I need the end piece of a drone's left wing. Datum: x forward from the main spar, y out from the centre line, z up from the floor.

The wing's skins are 1.2 mm thick and end at y 1,606.5. Their inside there is a Clark Y section with heights times 1.08, chord 249, nose at x 92 and trailing edge at z 355.5. A wooden spar fills the nose back to about x 80 and ends with the skins. The last rib's outer face is at y 1,596.5. The span ends at y 1,650.

A 3 mm hinge rod ends at y 1,604, on a line that leaves the wing at x -101, z 363 and slants 4.1° forward and 0.7° up on its way out; crews draw it out through the tip to change the aileron, whose end is at y 1,603.5.

The tip sees air loads, sun to 60 °C and knocks in the van, and should add little mass so far out. Build rate: 100 a year.

A closed, rounded shape that blends from an aerofoil into a thin edge suits powder printing, and 100 a year wouldn't repay a mould. PA12 also takes a knock without cracking. It is painted to match the wing.

The outline keeps the wing's full section at y 1,607, 0.5 mm from the skins. It then narrows in a smooth curve to y 1,650, where the nose is drawn in by 52 mm and the trailing edge by 88 mm. That gives a convex tip with round corners.

To save mass it is hollow with a 1.6 mm wall out to y 1,635. Beyond that it is solid, and so is the last tenth of the chord, at the trailing edge. A spigot 9 mm long goes in between the skins, with 0.15 mm for glue, and stops 1.5 mm short of the last rib. It starts behind the nose spar, which runs right to the end. The spigot is hollow too, so loose powder runs out through it.

A 3.5 mm hole on the hinge line lets the rod pass.

The model, in FreeCAD:

```python
"""Left wing tip."""

import math
import FreeCAD as App
import Part
from FreeCAD import Vector

SKIN = 1.2
BOND = 0.15  # glue line
SEAM = 0.5  # the rod's play in the tip
STATIONS = (0, 1.25, 2.5, 5, 10, 15, 20, 30, 40, 50, 60, 70, 80, 90, 100)
CLARK_UPPER = (3.5, 5.45, 6.5, 7.9, 9.6, 10.69, 11.36, 11.7, 11.4, 10.52, 9.15, 7.35, 5.22, 2.75, 0)
CLARK_LOWER = (3.5, 1.93, 1.47, 0.93, 0.42, 0.15, 0.03, 0, 0, 0, 0, 0, 0, 0, 0)
WING_ROOT, WING_TIP = (130, 153, 415, 337), (1650, 90, 244, 356)  # y, x of the nose, chord, z of the trailing edge
WING_TIP_ROWS = ((1607, 0, 0, 1), (1622, 0, 3, 0.93), (1635, 4, 17, 0.72), (1644, 22, 50, 0.42), (1650, 52, 88, 0.05))  # y, nose and edge drawn in, thickness
TIP_WALL, SPIGOT = 1.6, 9
DEPTH = 1.08  # factor on the section's thickness
NOSE = 0.015  # depth of the solid nose strip, as a part of the chord
NOSE_LAP = 8  # depth of the nose spar behind it, on which both skins are bonded
FLAP_START, FLAP_CHORD = 868, 56
ROD = 3  # hinge rod
END = WING_TIP_ROWS[0][0]


def foil_curve(points, side, out=0.0):
    """One side of an aerofoil through its points, from the nose back, moved outward by out."""
    ways = [Vector(0, 0, side), *((b - a).normalize() for a, b in zip(points, points[2:])), Vector(-1, 0, 0)]
    moved = [p + Vector(w.z, 0, -w.x) * (side * out) for p, w in zip(points, ways)]
    spline = Part.BSplineCurve()
    spline.interpolate(Points=moved, Parameters=[math.sqrt(s) for s in STATIONS])
    return spline


def station(y):
    """x of the nose, chord, and z of the trailing edge."""
    part = (y - WING_ROOT[0]) / (WING_TIP[0] - WING_ROOT[0])
    return [a + (b - a) * part for a, b in zip(WING_ROOT[1:], WING_TIP[1:])]


def curve(y, side, out=0.0, nose_in=0, edge_in=0, thin=1):
    nose, chord, z = station(y)
    middle = (max(CLARK_UPPER) + min(CLARK_LOWER)) / 2
    heights = [z + (middle + (h - middle) * thin) * DEPTH * chord / 100 for h in (CLARK_UPPER if side > 0 else CLARK_LOWER)]
    return foil_curve([Vector(nose - nose_in - (chord - nose_in - edge_in) * s / 100, y, h) for s, h in zip(STATIONS, heights)], side, out)


def section(y, out=0.0, reach=1.0, rounding=()):
    """The outline at y, out from the inside of the skins, from the nose back over reach of its length."""
    edges = []
    for side in (1, -1):
        spline = curve(y, side, out, *rounding)
        if reach < 1:
            edges.append(spline.toShape(0, spline.parameterAtDistance(reach * spline.length(), 0)))
        else:
            edges.append(spline.toShape())
    upper, lower = edges
    back = Part.makeLine(upper.valueAt(upper.LastParameter), lower.valueAt(lower.LastParameter))
    return Part.Wire([upper, lower, back])


def nose_x(y):
    nose, chord, _ = station(y)
    return nose - NOSE * chord


def height(x, y, side):
    """z of the inside of a skin."""
    points = curve(y, side).toShape().discretize(121)
    a, b = next((a, b) for a, b in zip(points, points[1:]) if b.x <= x)
    return a.z + (b.z - a.z) * (x - a.x) / (b.x - a.x)


def hinge(y):
    """The point of the hinge line at y, midway between the skins."""
    nose, chord, _ = station(y)
    x = nose - chord + FLAP_CHORD
    return Vector(x, y, (height(x, y, 1) + height(x, y, -1)) / 2)


def core(y0, y1, reach, wall=0.0):
    """The room between the skins behind the nose spar, less the glue and a wall."""
    body = Part.makeLoft([section(y, -BOND - wall, reach) for y in (y0, y1)], True, True)
    slant = (nose_x(y1) - nose_x(y0)) / (y1 - y0)
    behind = (NOSE_LAP + BOND + wall) * math.hypot(1, slant)
    a, b = y0 - 1, y1 + 1
    corners = [
        Vector(nose_x(a) - behind, a, 0),
        Vector(nose_x(b) - behind, b, 0),
        Vector(-500, b, 0),
        Vector(-500, a, 0),
    ]
    room = Part.Face(Part.makePolygon(corners + corners[:1])).extrude(Vector(0, 0, 1000))
    return body.common(room)


def panel_tip():
    """The wing's tip, hollow as far as its third row, with a hollow spigot that goes between the skins."""
    tip = Part.makeLoft([section(y, SKIN, rounding=rest) for y, *rest in WING_TIP_ROWS], True, False, False, 8)
    tip = tip.fuse(core(END - SPIGOT, END + 1, 0.52))
    rows = [(END + TIP_WALL, 0, 0, 0.99), *WING_TIP_ROWS[1:3]]
    tip = tip.cut(Part.makeLoft([section(y, SKIN - TIP_WALL, 0.9, rest) for y, *rest in rows], True, False, False, 8))
    tip = tip.cut(core(END - 2 * SPIGOT, END + 2 * TIP_WALL, 0.5, TIP_WALL))
    # way for the hinge rod
    along = (hinge(END) - hinge(FLAP_START)).normalize()
    rod = Part.makeCylinder((ROD + SEAM) / 2, 2 * FLAP_CHORD, hinge(END) - along * FLAP_CHORD, along)
    return tip.cut(rod)


result = panel_tip()
Part.show(result)
```
